- Carries up to +7 kV and 200 W from a feedthrough pin to one anode inside an ultra-high vacuum pump.
- Datum: where the pin's axis crosses the pump's vertical centreline; x runs along the pin towards the anode, z up.
- Pin: 3 mm, threaded, stainless, with stainless nuts. It is pushed in along x after the leads are on their anodes. This lead starts at x = 0, back to back with the opposite anode's lead.
- Anode tab: M3 thread at x = 81.8, z = -65.8. Its face looks up and back to the centreline, its normal 46° from vertical. A straight key must reach the screw along that normal, through the inlet.
- Everything enters through a 100 mm bore.
- Live metal stays 3 mm or more from earth. The nearest earthed plates stand 46 mm apart, astride the lead's plane, from x = 86 outward.
- Bakes reach 450 °C.
- 1000 a year.

The lead has to join two points about 105 mm apart without blocking the key that tightens one of them. It is a 10 mm wide strip of 1.21 mm 304L, laser cut and bent twice. At 7 kV, 200 W is only 0.03 A, so steel conducts well enough, and it grows with the stainless pin and nuts, which keeps the clamp tight through a bake.

The long limb runs parallel to the tab screw's axis, with its near face 16.4 mm away, so the key passes beside it. A right-angle bend then lays the foot flat on the tab, where a 3.4 mm hole takes the screw. The upper end stands upright against the other lead and stops 5 mm above the pin's axis, still clear of the key.

The pin comes last, so its hole is a slot, 3.4 mm wide and 2.5 mm longer in height, which takes up errors in the anode's height. The strip's width leaves (46 - 10)/2 = 18 mm sideways to each earthed plate, far above the 3 mm needed.

The part in CadQuery (millimetres):

```python
"""Anode lead. Here z starts at the pump's underside, 310 below the brief's datum; x is the same."""

from math import radians, tan
import cadquery as cq

PLATE_T = 4.76  # body top, floor, lugs and magnet frames
STRIP_T, STRIP_R = 1.21, 1.3  # brackets, rails, retainers and leads
SHIELD_T = 0.46
PORT_Z = 310
M3_CLEAR = 3.4
SETTING = 2.5
FOOT_H = 10
FLOOR_Z = FOOT_H + PLATE_T
CELL_D = 18
ROWS = 12
RAIL_Z = ROWS * CELL_D / 2
TAB_X = 41.5
TAB_HOLE = 6.2
TAB_ANGLE = 46
TAB = cq.Location((-TAB_X, 0, STRIP_T / 2), (0, 1, 0), -TAB_ANGLE) * cq.Location((-TAB_HOLE, 0, 0))
STANDOFF_L = 11
POST_H = STANDOFF_L + 2 * SHIELD_T
SPRING_L = 8.5
BRACKET_Z = RAIL_Z + 2 * STRIP_T + POST_H + SPRING_L / 2
CATHODE_H = 2 * (BRACKET_Z + 2.5)
ELEMENT_X, ELEMENT_Z = 128, FLOOR_Z + CATHODE_H / 2
ANODE_Z = ELEMENT_Z - SPRING_L / 2
LEAD_W, LEAD_FOOT = 10, 17
LEAD_EYE = cq.Location((ELEMENT_X, 0, ANODE_Z + RAIL_Z)) * TAB * cq.Location((0, 0, STRIP_T))


def along(place, length):
    """The (x, z) that lies so far along a place's own x axis."""
    x, _, z = (place * cq.Location((length, 0, 0))).toTuple()[0]
    return x, z


HEEL_X, HEEL_Z = along(LEAD_EYE, -LEAD_FOOT)
KNEE_Z = HEEL_Z + (HEEL_X - STRIP_T / 2) / tan(radians(TAB_ANGLE))
LEAD_LINE = [(STRIP_T / 2, PORT_Z + LEAD_W / 2), (STRIP_T / 2, KNEE_Z), (HEEL_X, HEEL_Z), along(LEAD_EYE, LEAD_W / 2)]


def beside(line, distance):
    """The corners of a line moved so far to its left."""
    points = [cq.Vector(x, z, 0) for x, z in line]
    ways = [(b - a).normalized() for a, b in zip(points, points[1:])]
    normals = [cq.Vector(-way.y, way.x, 0) for way in ways]
    moved = []
    for p, n1, n2 in zip(points, normals[:1] + normals, normals + normals[-1:]):
        corner = p + (n1 + n2) * (distance / (1 + n1.dot(n2)))
        moved.append((corner.x, corner.y))
    return moved


def bent_strip(line, t, r, width):
    """A strip of thickness t, bent to the left at inside radius r along its middle line."""
    inside, outside = beside(line, t / 2), beside(line, -t / 2)
    strip = cq.Workplane("XZ").polyline(inside + outside[::-1]).close().extrude(width / 2, both=True)
    for corners, radius in ((inside, r), (outside, r + t)):
        for x, z in corners[1:-1]:
            strip = strip.edges(cq.selectors.NearestToPointSelector((x, 0, z))).fillet(radius)
    return strip


eye_hole = cq.Workplane(cq.Plane(LEAD_EYE)).circle(M3_CLEAR / 2).extrude(STRIP_T, both=True)
port_slot = (
    cq.Workplane("YZ", origin=(0, 0, PORT_Z))
    .slot2D(SETTING + M3_CLEAR, M3_CLEAR, 90)
    .extrude(STRIP_T)
)
lead = bent_strip(LEAD_LINE, STRIP_T, STRIP_R, LEAD_W).cut(eye_hole).cut(port_slot)

result = lead
```
